A plug-in power supply is held in its bay by this part, which a thumb releases with less than 30 N. Measure from the unit's front plane, from the outer face of its 0.8 mm side wall, and from mid-height. The wall has 3.6 mm rivet holes 47.0 mm back and 2.45 up, and 62.5 back and 0.45 down. It also has two openings, 5.3 to 16 mm back, each 4.9 to 7.7 mm from mid-height. Through these the part must reach at least 2 mm beyond the wall into the bay's window, ride in by itself, and hold 100 N against withdrawal. At the front plane it passes a window 17.6 mm high, whose inner edge, 6.3 mm inside the wall's outer face, stops it. A plastic thumb tab with a slot 9 mm deep and 10 wide goes on from the front; its mouth lies 13.3 mm ahead of the plane and 7 mm inside. Beyond the slot is a pocket 14 mm wide, which ends 15.9 mm from the mouth. The thumb presses about 23 mm ahead. We need 200,000 a year.

One leaf can be spring, bolt and release arm together. It is 420 stainless strip, 1.0 mm thick and 17 wide, made in a progressive die, hardened to 50 HRC and tumbled. Bends have a 1.5 mm inner radius.

Two teeth, bent outward at the leaf's edges, stand 2.3 mm proud. Their front faces are square; behind a 3 mm flat they slope at about 20 degrees so that the bay's wall pushes them in. With 38 mm from rivet to the end of those flats and 70 mm to the thumb, flush takes 6 x 200,000 x 1.42 x 2.3 / (38² x 172) = 16 N. The window stops the leaf at about 21 N, when the strain across the rivet hole is 0.33%.

Ahead of the case the leaf jogs inward to a blade 10 mm wide. Barbs of 0.2 mm on the blade's edges catch behind the tab's slot.

The model, in CadQuery:

```python
"""Latch spring.

x runs back from the unit's front plane and z = 0 is mid-height.
y = 0 is the unit's middle; the side wall's outer face is at y = -43.2.
"""

import cadquery as cq

WIDTH = 86.4
HEIGHT = 38.5
SHEET = 0.8
SIDE = WIDTH / 2
MID_Z = HEIGHT / 2
INNER = SIDE - SHEET
RIVET_HOLE = 3.6
LATCH_RIVETS = [(47.0, 21.7), (62.5, 18.8)]
LATCH_T = 1.0
LATCH_R = 1.5
LATCH_W = 17.0
LATCH_END = 67.5
JOG_X, TAB_Y = -11.0, -36.2
BLADE_W, BLADE_X, SLOT_L, BARB = 10.0, -26.5, 9.0, 0.2  # barbs catch behind the thumb tab's slot
TOOTH_X, TOOTH_PROUD, TOOTH_SPAN = (6.0, 15.5), 2.3, 14.8
TOOTH_LAND = 3.0
TAB_X = -13.3

leaf, tip, edge = LATCH_T / 2 - INNER, -SIDE - TOOTH_PROUD, TOOTH_SPAN / 2
half = LATCH_T / 2
outer_r = LATCH_R + LATCH_T
lead = LATCH_R + half  # from a middle line's corner to the start of its bend

# the leaf, jogged up to the blade
spring = (
    cq.Workplane("XY")
    .moveTo(LATCH_END, leaf - half)
    .lineTo(JOG_X + lead, leaf - half)
    .tangentArcPoint((-outer_r, outer_r))
    .lineTo(JOG_X - half, TAB_Y - lead)
    .tangentArcPoint((-LATCH_R, LATCH_R))
    .lineTo(BLADE_X, TAB_Y - half)
    .lineTo(BLADE_X, TAB_Y + half)
    .lineTo(JOG_X - lead, TAB_Y + half)
    .tangentArcPoint((outer_r, -outer_r))
    .lineTo(JOG_X + half, leaf + lead)
    .tangentArcPoint((LATCH_R, -LATCH_R))
    .lineTo(LATCH_END, leaf + half)
    .close()
    .extrude(LATCH_W / 2, both=True)
)

# the blade is narrower than the leaf
blade_z = (BLADE_W + LATCH_W) / 2
spring = spring.cut(
    cq.Workplane("XZ")
    .pushPoints([(0, -blade_z), (0, blade_z)])
    .rect(250, LATCH_W)
    .extrude(outer_r - TAB_Y)
)

# notches that free the teeth
notch_x = sum(TOOTH_X) / 2
notch_z = edge - outer_r + LATCH_W / 2
spring = spring.cut(
    cq.Workplane("XZ")
    .pushPoints([(notch_x, -notch_z), (notch_x, notch_z)])
    .rect(TOOTH_X[1] - TOOTH_X[0] + 2 * 1.3, LATCH_W)
    .extrude(SIDE)
)

tooth = (
    cq.Workplane("YZ")
    .workplane(offset=TOOTH_X[0])
    .moveTo(leaf - half, 0)
    .lineTo(leaf - half, edge - outer_r)
    .tangentArcPoint((-LATCH_R, LATCH_R))
    .lineTo(tip, edge - LATCH_T)
    .lineTo(tip, edge)
    .lineTo(leaf - lead, edge)
    .tangentArcPoint((outer_r, -outer_r))
    .lineTo(leaf + half, 0)
    .close()
    .extrude(TOOTH_X[1] - TOOTH_X[0])
)
spring = spring.union(tooth).union(tooth.mirror("XY"))

# the teeth's lead-in
spring = spring.cut(
    cq.Workplane("XY")
    .polyline([(TOOTH_X[0] + TOOTH_LAND, tip), (TOOTH_X[1], tip), (TOOTH_X[1], -SIDE)])
    .close()
    .extrude(LATCH_W, both=True)
)

barb_x = TAB_X - SLOT_L
spring = spring.union(
    cq.Workplane("XZ", origin=(0, TAB_Y, 0))
    .polyline([
        (BLADE_X, -BLADE_W / 2),
        (barb_x, -BLADE_W / 2 - BARB),
        (barb_x, BLADE_W / 2 + BARB),
        (BLADE_X, BLADE_W / 2),
    ])
    .close()
    .extrude(LATCH_T / 2, both=True)
)

spring = spring.cut(
    cq.Workplane("XZ")
    .pushPoints([(x, z - MID_Z) for x, z in LATCH_RIVETS])
    .circle(RIVET_HOLE / 2)
    .extrude(SIDE)
)

result = spring
```
